Design the carrier that lifts a mower's cutter by 40 mm. Heights count from the underside of the blades, on the cutter's axis. The motor, 48 mm across and 70 mm long, stands shaft down with its face at 32 mm; it has a 22 mm pilot, sealed bearings and three M4 threads on a 34 mm circle, and gives 60 W. Its leads leave to the rear at 131 mm. A guard and a rubber bellows press up at 29 mm, on three 3.5 mm tapping screws at 31 mm radius, 60°, 180° and 300° from forward. A lifting nut sits on top at 149 mm, with two such screws at 41 mm radius, 55° and 235°. Through it a 36 mm height screw reaches down into the carrier, to 105 mm at the highest cut. Two 8 mm rails stand 47 mm to either side; the chassis stops the travel on faces at 116 and 165 mm. Below 116 mm it passes a 74.2 mm opening. The unit weighs up to 1.4 kg with wet grass on it, and splashes must not reach the motor. 20,000 a year.

The carrier has to slide without cocking and keep water from a warm motor. PA6-GF30 stands the warmth and stays stiff, and injection moulding forms the cup and both guides together.

The cup is 72 mm across at its foot, with a 3 mm floor and a wall of about 2.4 mm. An O-ring in a groove in the floor, outside the motor's screws, keeps water out of the cup; the shaft end, in its open 22.1 mm hole, relies on the motor's sealed bearings. A notch in the rim lets the leads out high up.

Each guide sleeve is 49 mm long, and its ends are the travel stops. One is drilled parallel at 8.2 mm; its funnels leave 45.8 mm to guide, so the 0.2 mm of play lets the blade tips tilt by about 120 × 0.2 / 45.8 = 0.5 mm. The other is a slot, 1.4 mm longer sideways, so an error in rail spacing can't jam it. A rib ties both sleeves to the cup. Funnels at all four mouths start the rails. Bosses inside the cup and at its rim give the tapping screws 11 mm of depth.

CAD program (build123d, mm):

```python
"""Motor cup. It hangs from the nut on its own axis, so that its two long sleeves only guide it."""

import math
from build123d import *

DRAFT = math.tan(math.radians(1))
SHUT_OFF = math.tan(math.radians(3))  # the lean of an edge along which cavity and core shut on each other
RAIL_Y = 47
CUP_FOOT, CUP_TOP, CUP_R, SLEEVE, LEAD_OUT = 29, 149, 36, (116, 165), 131  # above the blades
SLEEVE_D, SLEEVE_BORE, SLEEVE_SLOT = 14.5, 8.2, 1.4  # the left sleeve is round; the right one is a slot, so much longer
NUT_REACH = 41
NUT_TURN = 55
GUARD_SCREW_R = 31
GUARD_ANGLES = (60, 180, 300)
CUTTER_PCD = 34
CUP_FLOOR = 3
CUP_RING = (41, 1.5)


def rod(p, q, d, d_end=None):
    """A cylinder or cone from p to q."""
    p, q = Vector(p), Vector(q)
    plane = Plane(p, z_dir=q - p)
    return Solid.make_cone(d / 2, d_end / 2, (q - p).length, plane) if d_end not in (None, d) else Solid.make_cylinder(d / 2, (q - p).length, plane)


def boss(x, y, root, tip, d, draft=DRAFT):
    """An upright boss or core pin, d across at its tip."""
    return rod((x, y, root), (x, y, tip), d + 2 * draft * abs(tip - root), d)


def pilot(x, y, mouth, end, d):
    """An upright cored hole, d across at its mouth."""
    return rod((x, y, mouth), (x, y, end), d, d - 1.1 * DRAFT * abs(end - mouth))


def bore(x, y, z0, z1, d):
    return rod((x, y, z0), (x, y, z1), d)


def grown(points, by):
    """A polygon with all its sides moved outward."""
    p = [Vector(*q) for q in points]
    way = math.copysign(1, sum(a.cross(b).Z for a, b in zip(p, p[1:] + p[:1])))
    n = [Vector((b - a).Y, -(b - a).X).normalized() * way for a, b in zip(p, p[1:] + p[:1])]
    return [tuple(q + (u + v) * (by / (1 + u.dot(v))))[:2] for q, u, v in zip(p, n[-1:] + n, n)]


def contour(points, z=0.0, radius=0.0):
    wire = Wire.make_polygon([(x, y, z) for x, y in points])
    return Face(wire).fillet_2d(radius, wire.vertices()).outer_wire() if radius else wire


def prism(points, root, tip, by=0.0, radius=0.0, draft=DRAFT):
    """A polygon, grown by so much at its tip, with draft toward its root."""
    more = draft * abs(tip - root)
    return Solid.make_loft([contour(grown(points, by + more), root, radius and radius + more), contour(grown(points, by), tip, radius)], True)


def rectangle(x0, x1, half):
    return [(x0, -half), (x1, -half), (x1, half), (x0, half)]


def rib(p, q, root, tip, t=1.6):
    a, b = Vector(*p[:2]), Vector(*q[:2])
    n = Vector(-(b - a).Y, (b - a).X).normalized() * (t / 2)
    return prism([tuple(v)[:2] for v in (a + n, b + n, b - n, a - n)], root, tip, draft=0.6 * DRAFT)


def oval(x, y, root, tip, d, long, draft=DRAFT):
    """An upright boss or core, d across at its tip, and drawn out by long toward -x."""
    return prism([(u, y + v) for u, v in rectangle(x - long - d / 2, x + d / 2, d / 2)], root, tip, radius=d / 2 - 0.3, draft=draft)


def funnel(x, y, mouth, end, d):
    """The lead-in of an upright hole that is d across."""
    way = math.copysign(0.5, end - mouth)
    return rod((x, y, mouth - way), (x, y, end + way), d + 1.2 * (abs(end - mouth) + 0.5), d - 0.6)


def polar(r, angles):
    return [(r * math.cos(math.radians(a)), r * math.sin(math.radians(a))) for a in angles]


def join(*shapes):
    """Adds features to the part that is being built."""
    add(list(shapes), clean=False)


def cut(*shapes):
    """Takes features out of the part that is being built."""
    add(list(shapes), mode=Mode.SUBTRACT, clean=False)


def creases(shape, way, least):
    """The edges at which a shape's skin turns by more than least degrees, outward (way 1) or inward (way -1), each with its two faces."""
    sides = {}
    for face in shape.faces():
        for edge in face.edges():
            sides.setdefault(edge, []).append(face)
    pairs = [(edge, *faces) for edge, faces in sides.items() if len(faces) == 2]
    return [(edge, a, b) for edge, a, b in pairs for u, v in [(a.normal_at(edge @ 0.5), b.normal_at(edge @ 0.5))]
            if u.get_angle(v) > least and way * u.cross(v).dot(edge % 0.5) > 0]


def rounded(shape, radius, way=1, low=-math.inf, high=math.inf, least=35, which=all):
    """A shape with a radius on its edges (way 1) or in its inside corners (way -1): those of which all, or any part, lies between two heights."""
    solid = shape.solid()
    return solid.fillet(radius, [edge for edge, *_ in creases(solid, way, least) if which(low <= (edge @ t).Z <= high for t in (0, 0.5, 1))])


CUTTER_HOLES = polar(CUTTER_PCD / 2, (0, 120, 240))
GUARD_HOLES = polar(GUARD_SCREW_R, GUARD_ANGLES)
NUT_HOLES = polar(NUT_REACH, (NUT_TURN, NUT_TURN + 180))


def sleeve_funnels(y):
    return [funnel(0, y, z, z + way * 1.6, SLEEVE_BORE) for z, way in zip(SLEEVE, (1, -1))]


def lead_notch():
    """The motor's leads leave the cup through it."""
    return prism(rectangle(-CUP_R - 3, 3 - CUP_R, 7.5), CUP_TOP + 1, LEAD_OUT - 8, draft=SHUT_OFF)


floor, middle = CUP_FOOT + CUP_FLOOR, sum(SLEEVE) / 2
slot = [oval(SLEEVE_SLOT / 2, 0, z, middle, SLEEVE_BORE, SLEEVE_SLOT, 0.55 * DRAFT).rotate(Axis.Z, 90).translate((0, -RAIL_Y, 0)) for z in (SLEEVE[0] - 1, SLEEVE[1] + 1)]
room = rounded(rod((0, 0, floor), (0, 0, CUP_TOP + 1), 2 * CUP_R - 4.8, 2 * CUP_R - 2.6), CUP_FLOOR / 2, high=middle)
with BuildPart() as cup:
    join(rod((0, 0, CUP_FOOT), (0, 0, CUP_TOP), 2 * CUP_R, 2 * CUP_R + 2.2), *(boss(x, y, CUP_TOP, CUP_TOP - 13, 9) for x, y in NUT_HOLES))
    join(*(boss(0, y, CUP_TOP, end, SLEEVE_D, 0.55 * DRAFT) for y in (RAIL_Y, -RAIL_Y) for end in SLEEVE), rib((0, -RAIL_Y), (0, RAIL_Y), CUP_TOP, SLEEVE[0] + 0.5, 3.4))
    cut(room.cut(*(boss(x, y, floor - 1, floor + 11, 7.4) for x, y in GUARD_HOLES)), lead_notch())
    cut(bore(0, RAIL_Y, SLEEVE[0] - 1, SLEEVE[1] + 1, SLEEVE_BORE), *slot)
    cut(*sleeve_funnels(RAIL_Y), *sleeve_funnels(-RAIL_Y))
    cut(*(pilot(x, y, CUP_FOOT - 1, CUP_FOOT + 11.5, 2.9) for x, y in GUARD_HOLES), *(pilot(x, y, CUP_TOP + 1, CUP_TOP - 11, 2.9) for x, y in NUT_HOLES))
    r = CUP_RING[0] / 2  # groove for an O-ring 41 x 1.5 under the motor, outside its screws
    cut(bore(0, 0, floor - 1.15, floor + 1, 2 * r + 3.8).cut(bore(0, 0, floor - 2, floor + 2, 2 * r - 0.2)))
    cut(bore(0, 0, CUP_FOOT - 1, floor + 1, 22.1), *(bore(x, y, CUP_FOOT - 1, floor + 1, 4.4) for x, y in CUTTER_HOLES))

result = cup.part
```
